The pinion passes all the power of a 10 kN lift from a reducer to a ring gear. It turns at 100 rpm with 34 N m, 69 N m at peak, and must not leave the reducer's shaft to carry the tooth load alone.

Heights are from the reducer shaft's shoulder.

- Shaft: 15.98 mm across, 27 mm long, with an M6 thread in its end. A 5 × 5 × 25 key, centred at 13.5 mm, stands 2 mm proud.
- Ball bearing, 30 × 47 × 9, held in the housing from 0 to 9 mm. Its inner ring is to be carried by the pinion.
- Ring gear: module 2, 78 teeth, 20° pressure angle, axis 96 mm away, teeth from 14.5 to 31.9 mm.
- A 24 mm washer, 4 mm thick, clamps the pinion. A cover lies at 32.5 mm.

Greased yearly; some dust. 300 a year.

All the torque goes through one mesh: 69 N m / 18 mm = 3.8 kN at peak. Over 13 mm of shared width that is about 3800 / (13 × 2 × 0.3) = 490 MPa in the tooth root. So the pinion is 42CrMo4, hobbed and hardened.

It has 18 teeth, from the centre distance. Below them a 9 mm hub, ground to 30.015 mm, is pressed into the bearing. The teeth run down to the bearing's inner ring and form its shoulder, so the side load of 3.8 / cos 20° = 4.1 kN enters the housing close below the mesh. The mesh's middle is still 16.5 mm above the bearing's, so the shaft takes some bending. A 0.2 mm fillet eases the corner. The bearing's own corner may be as small as 0.3 mm, so a 0.4 mm fillet could stop the ring up to 0.1 mm short of the teeth; 0.2 mm lets it seat, and leaves the grinder 0.1 mm.

The pinion is 27.5 mm long, 0.5 mm more than the shaft, so the washer clamps it against the shoulder. The keyway is broached right through, 5 mm wide and 2.3 mm deep, with 0.5 mm corner radii. It leaves 4.7 mm of hub outside it.

CAD program (CadQuery, mm):

```python
"""Drive pinion. z = 0 is the end of its hub, which carries the bearing; the teeth run down to the bearing's inner ring."""

from math import acos, cos, degrees, pi, radians, sin, tan
import cadquery as cq

MODULE, PRESSURE_ANGLE, BACKLASH = 2, 20, 0.08  # each wheel is thinned by the backlash
GEAR_TEETH = 18
EDGE, LEAD_IN = 0.5, 1  # chamfers on edges and at the mouths of seats
HOUSING_Z = 183  # its underside
BOSS_H = 31
BOSS_Z = HOUSING_Z - BOSS_H
BEARING_W = 15
JOURNAL_PRESS = 0.015
STEP_T = 3
LOCK_NUT_W = 10
SHOULDER_Z = BOSS_Z + 5
STEP_Z = SHOULDER_Z + BEARING_W
LOCK_NUT_Z = STEP_Z + STEP_T + BEARING_W
END_GAP = 1  # gap under the lift's screw gears, which the ring gear turns; their top is level with the pinion's
GEAR_Z, GEAR_W = LOCK_NUT_Z + LOCK_NUT_W + END_GAP, 13
GEAR_TIP_D = MODULE * (GEAR_TEETH + 2)
PINION_BORE = 16
PINION_HUB_D = 30
PINION_BEARING_W = 9
HUB_FILLET, PILOT_GAP = 0.2, 0.5  # the fillet may be 0.3 at most, the bearing's smallest corner
KEY_W = 5
KEY_SLOT = 2.3
KEY_CORNER = 0.5  # radius in the hardened hub's keyway; the key's edges are chamfered to clear it
PILOT_H = 3
PINION_Z = HOUSING_Z + PILOT_H + PILOT_GAP
PINION_L = GEAR_Z + GEAR_W - PINION_Z


def polar(r, angle):
    return cq.Vector(r * cos(radians(angle)), r * sin(radians(angle)))


def gear_outline(teeth, first_tooth=0):
    """Involute teeth with round roots."""
    pitch_r = MODULE * teeth / 2
    base_r, tip_r, root_r = pitch_r * cos(radians(PRESSURE_ANGLE)), pitch_r + MODULE, pitch_r - 1.25 * MODULE
    fillet_r = (0.5 if teeth < 30 else 0.3) * MODULE  # the hob leaves a fuller root on a small wheel
    foot_r = max(base_r, root_r + fillet_r)

    def involute(r):
        return tan(acos(base_r / r)) - acos(base_r / r)

    def half_angle(r):
        return degrees((pi * MODULE / 2 - BACKLASH) / 2 / pitch_r + involute(pitch_r) - involute(r))

    radii = [foot_r + (tip_r - foot_r) * (k / 4) ** 1.5 for k in range(5)]
    foot, step = half_angle(foot_r), 360 / teeth
    root = foot + degrees(fillet_r / root_r)
    edges = []
    for middle in (first_tooth + k * step for k in range(teeth)):
        for side in (-1, 1):
            edges.append(cq.Edge.makeSpline([polar(r, middle + side * half_angle(r)) for r in radii]))
            if foot_r > root_r + fillet_r:
                edges.append(cq.Edge.makeLine(polar(foot_r, middle + side * foot), polar(root_r + fillet_r, middle + side * foot)))
            edges.append(cq.Edge.makeTangentArc(
                polar(root_r + fillet_r, middle + side * foot), polar(-1, middle + side * foot), polar(root_r, middle + side * root)))
        edges.append(cq.Edge.makeThreePointArc(*[polar(tip_r, middle + side * half_angle(tip_r)) for side in (-1, 0, 1)]))
        edges.append(cq.Edge.makeThreePointArc(*[polar(root_r, middle + a) for a in (root, step / 2, step - root)]))
    return cq.Wire.assembleEdges(edges)


bore, tip, hub, teeth_at = PINION_BORE / 2, GEAR_TIP_D / 2, (PINION_HUB_D + JOURNAL_PRESS) / 2, PINION_BEARING_W
blank = (
    cq.Workplane("XZ")
    .polyline([
        (bore + EDGE, 0), (hub - EDGE, 0), (hub, EDGE), (hub, teeth_at), (tip - LEAD_IN, teeth_at), (tip, teeth_at + LEAD_IN),
        (tip, PINION_L - LEAD_IN), (tip - LEAD_IN, PINION_L), (bore + EDGE, PINION_L), (bore, PINION_L - EDGE), (bore, EDGE)])
    .close()
    .revolve(360, (0, 0, 0), (0, 1, 0))
    .edges("%CIRCLE")
    .filter(lambda e: abs(e.radius() - hub) < 0.01)
    .edges(">Z")
    .fillet(HUB_FILLET)
)
teeth = cq.Workplane(obj=gear_outline(GEAR_TEETH)).toPending().extrude(2 * PINION_L, both=True)
keyway = (
    cq.Workplane()
    .box(bore + KEY_SLOT, KEY_W, PINION_L, centered=(False, True, False))
    .edges("|Z")
    .fillet(KEY_CORNER)
)

result = blank.intersect(teeth, clean=True).cut(keyway)
```
